Water must not pass an 8 mm plunger that slides 7 mm out of a housing rated IP67, and a flexible cover has to close the gap. Ahead of the housing's front face, a nose offers a 13.6 mm seat for 1.4 mm, then a 14 mm bead, and ends at 2.6 mm; a ring of 14.8 mm bore, 0.95 mm wide, clamps there from 0.2 mm. The retracted plunger has a 9 mm neck from 7.4 to 8.5 mm, between a 10 mm collar and an 11 mm head, with a clamping ring of 10.6 mm bore, 0.85 mm wide. The motor can spare about 3 N for the cover and the suction behind it, at up to 60 °C. Yearly need: 50,000.

With only 3 N to spare, the cover should unfold and not stretch. Three folds at 1.8 mm pitch, with a 0.5 mm wall, put about 13.9 mm of wall between the first crest and the last. At full stroke that span grows from 3.6 mm to 10.6 mm at most, so there is wall in hand. I estimate 2.3 N at full lift, suction included; this is to be tested.

The folds reach in to 4.4 mm radius, which clears the stem by 0.4 mm, and out to 7.85 mm.

Both cuffs are moulded 0.2 mm small on the radius. At the nose a 0.8 mm cuff sits in a 0.6 mm gap under its ring, a 25% squeeze; at the neck it is 1.0 mm in 0.8 mm, or 20%. A step in front of the large cuff keeps its ring in place.

Silicone stays supple over the temperature range and stretches enough to strip off a ribbed core and to pass over the plunger's head.

The part in build123d (millimetres):

```python
"""Bellows, built about Z, which points out of the housing; z = 0 lies 4.1 mm behind the housing's front face."""

from build123d import *

REACH = 14.1  # z of the plunger's face, retracted
PLAY = 0.1  # between the housing's front face and the large cuff
BARREL_R = 7.85
FRONT = 4.1
NOSE_R = 7
NOSE_SEAT_R = 6.8
NOSE_SEAT_END = 5.5
LEAD_IN = 0.3
HEAD_T = 1.5
NECK_R = 4.5
NECK_L = 1.1
COLLAR_R = 5
SKIN, FOLD_PITCH, FOLD_FIRST, FOLD_ROOT_R = 0.5, 1.8, 7.2, 4.4  # wall and depth of the folds
SQUEEZE = 0.2  # of the cuffs, on the radius
LARGE_RING_BORE_R = 7.4
LARGE_RING_X = 4.3
LARGE_RING_W = 0.95
SMALL_RING_BORE_R = 5.3


def bellows_faces():
    """The bellows' half section, and that of the room inside it."""
    bend = FOLD_PITCH / 4  # radius of the wall's middle at crests and roots
    outer, inner = bend + SKIN / 2, bend - SKIN / 2
    crest, root = BARREL_R - outer, FOLD_ROOT_R + outer
    rear, front, neck = FRONT + PLAY, REACH - HEAD_T, REACH - HEAD_T - NECK_L
    seat, cuff = NOSE_SEAT_R - SQUEEZE, LARGE_RING_BORE_R
    ring_end, last = LARGE_RING_X + LARGE_RING_W, FOLD_FIRST + 2 * FOLD_PITCH

    def folds(at_crest, at_root):
        with BuildLine() as line:
            CenterArc((crest, FOLD_FIRST), at_crest, 0, 90)
            for k in range(2):
                x = FOLD_FIRST + k * FOLD_PITCH
                Line((crest, x + at_crest), (root, x + at_crest))
                CenterArc((root, x + FOLD_PITCH / 2), at_root, 90, 180)
                Line((root, x + FOLD_PITCH - at_crest), (crest, x + FOLD_PITCH - at_crest))
                CenterArc((crest, x + FOLD_PITCH), at_crest, -90, 180)
        return line.line

    with BuildSketch() as whole:
        with BuildLine():
            Polyline((BARREL_R, FOLD_FIRST), (BARREL_R, ring_end), (cuff, ring_end), (cuff, rear), (0, rear), (0, front),
                     (SMALL_RING_BORE_R, front), (SMALL_RING_BORE_R, last + outer), (crest, last + outer))
            add(folds(outer, inner))
        make_face()
    with BuildSketch() as inside:
        with BuildLine():
            Polyline((crest + inner, FOLD_FIRST), (NOSE_R + LEAD_IN, NOSE_SEAT_END + LEAD_IN), (seat, NOSE_SEAT_END), (seat, rear), (0, rear), (0, front),
                     (NECK_R - SQUEEZE, front), (NECK_R - SQUEEZE, neck), (COLLAR_R, neck), (COLLAR_R, last + inner), (crest, last + inner))
            add(folds(inner, outer))
        make_face()
    return whole.sketch, inside.sketch


whole, inside = bellows_faces()
with BuildPart() as bellows:
    with BuildSketch(Plane.XZ):
        add(whole)
        add(inside, mode=Mode.SUBTRACT)
    revolve(axis=Axis.Z)

result = bellows.part
```
